Soft tubes, 1.6 to 3.2 mm thick, leave a valve's top fittings and would chafe on the edge of a steel plate. This part covers the edge and leads them over it.

Datum: the middle of the plate's top edge.
- Plate: 1.5 mm thick, 40 wide. A 5 mm hole on its centreline lies 8.25 below the edge.
- Behind the plate is a round head, 36 mm across with a 0.1 mm label on it. Its top is 5 below the edge.
- Two fittings with 10 mm heads stand on it, 12.25 behind the plate's middle, leaning 22.5° to each side of upright.
- In front, screw heads begin 9.8 below the edge, 7.6 to each side of the centreline.
- The hole gives access to a service screw, so the part must come off and go back by hand, without tools.
- Yearly need: 600.

The clip, barb and curved back would need a mould with a side action. For 600 small pieces I print it in PA12 powder, lying on its side so that the clip's arms bend along the layers.

A jaw with 0.15 mm of play a side straddles the plate. The inner leg is 4.6 long and flares at its mouth to find the edge. The outer arm is 1 mm thick and 8.6 long, ending above the screw heads. Its barb, 0.8 high and rounded to 4.6 mm, snaps into the 5 mm hole and has a slope to ride over the edge.

The process sets that play. Powder printing holds about 0.2 mm either way, so with 0.05 a side the gap could come out at 1.4 and not go over the plate. Drawn at 1.8, it is 1.6 at its tightest. At its widest, 2.0, the barb still reaches 0.3 into the hole.

From the edge a strip 15.2 wide slopes down to the head and ends 9 mm behind the plate's middle, just above the label. Its corners would meet the fittings, so they are scalloped to 5.3 mm radius, 0.3 clear of the 10 mm heads. Eight ribs, 0.6 high, run along the tubes' path, and the edge they cross is rounded.

The part in FreeCAD (millimetres):

```python
"""Tube guide. A ribbed strip that clips on the end plate's edge and leads the port tubes over it.

The origin is the middle of the strip's width, 2 mm to the -y side of the brief's datum, so the barb at y = 2 is on the plate's centreline.
x points forward, away from the head, and z up.
"""

import math
import FreeCAD as App
import Part
from FreeCAD import Vector

LEAD_IN = 0.3
SHEET = 1.5
POST_L = 41
END_H = 46
HOUSING_X = POST_L
HOUSING_L = 21
STEP_L = 7
RECESS_L = 3.5
HEAD_X = HOUSING_X + HOUSING_L + STEP_L - RECESS_L
HEAD_D, HEAD_L = 36, 26
PORTS = 8
PORT_X = 80
FITTING_D = 10
PORT_STEP = 360 / PORTS
HEAD_PCD = 29.5
END_X = HEAD_X + HEAD_L
FILM_T = 0.1
GUIDE_RIBS, GUIDE_PITCH, GUIDE_RIB_W, GUIDE_RIB_H, GUIDE_T, GUIDE_REACH, GUIDE_TOE = 8, 2, 1.2, 0.6, 1, 9, 2
GUIDE_Y, GUIDE_ARM = -2, 8.6
GUIDE_JAW, JAW_FLARE, JAW_FLARE_L, JAW_TIP = 4.6, 0.9, 1.3, 0.8  # the flare finds the plate's edge while the barb pushes the guide aside
GUIDE_PLAY, CATCH_D, CATCH_L, CATCH_LAND, CATCH_H = 0.15, 4.6, 2.4, 0.7, 0.8  # play a side, as the print's gap may be 0.2 out, and the barb that snaps into the end plate's top access hole
CATCH_AT = (END_H - HEAD_PCD - CATCH_D) / 2


def polar(radius, angle):
    return radius * math.cos(math.radians(angle)), radius * math.sin(math.radians(angle))


GUIDE_W, GUIDE_GAP = (GUIDE_RIBS - 1) * GUIDE_PITCH + GUIDE_RIB_W, SHEET + 2 * GUIDE_PLAY


def prism(points, width):
    """A profile of (x, z) points, extruded to width about y = 0."""
    corners = [Vector(x, -width / 2, z) for x, z in points]
    return Part.Face(Part.makePolygon(corners + corners[:1])).extrude(Vector(0, width, 0))


def guide_strip(rise, width):
    """A width of the guide, about the top edge of the end plate; rise lifts its back to the ribs' crest."""
    jaw, arm, sole = GUIDE_GAP / 2, GUIDE_ARM, (HEAD_D - END_H) / 2 + 2 * FILM_T
    back, top, heel = jaw + GUIDE_T, GUIDE_T + rise, GUIDE_TOE - GUIDE_REACH
    knee, tip = JAW_FLARE_L - GUIDE_JAW, -jaw - JAW_FLARE
    strip = prism([(-GUIDE_REACH, sole), (heel + 0.4, sole), (-back, 0), (-back, knee), (tip - JAW_TIP, -GUIDE_JAW), (tip, -GUIDE_JAW), (-jaw, knee), (-jaw, 0), (jaw, 0), (jaw, -arm),
                   (back, -arm), (back, top), (-back - 0.4 * top, top), (heel - 0.4 * rise, sole + top), (-GUIDE_REACH, sole + top)], width)
    for (x, z), radius in (((back, top), 0.8 + rise / 2), ((-back - 0.4 * top, top), 3), ((heel - 0.4 * rise, sole + top), 3), ((heel + 0.4, sole), 4), ((-back, 0), 0.4)):
        edges = [e for e in strip.Edges if e.CenterOfMass.distanceToPoint(Vector(x, 0, z)) < 1e-4]
        strip = strip.makeFillet(radius, edges)
    return strip


rib = guide_strip(GUIDE_RIB_H, GUIDE_RIB_W)
ribs = [rib.translated(Vector(0, (i - (GUIDE_RIBS - 1) / 2) * GUIDE_PITCH, 0)) for i in range(GUIDE_RIBS)]

# the barb, round like the hole that it snaps into
barb = Part.makeCylinder(CATCH_D / 2, CATCH_H, Vector(GUIDE_GAP / 2, -GUIDE_Y, -CATCH_AT - CATCH_D / 2), Vector(-1, 0, 0))
barb = barb.common(prism([(GUIDE_GAP / 2, -CATCH_AT - CATCH_L), (GUIDE_GAP / 2 - CATCH_H, -CATCH_AT - CATCH_LAND),
                          (GUIDE_GAP / 2 - CATCH_H, 0), (GUIDE_GAP / 2, 0)], GUIDE_W))

guide = guide_strip(0, GUIDE_W).multiFuse(ribs + [barb]).removeSplitter()

for angle in (90 - PORT_STEP / 2, 90 + PORT_STEP / 2):  # the toe's corners make room for the two top fittings
    guide = guide.cut(Part.makeCylinder(FITTING_D / 2 + LEAD_IN, END_H, Vector(PORT_X - END_X - SHEET / 2, -GUIDE_Y, -END_H / 2), Vector(0, *polar(1, angle))))

result = guide
Part.show(result)
```
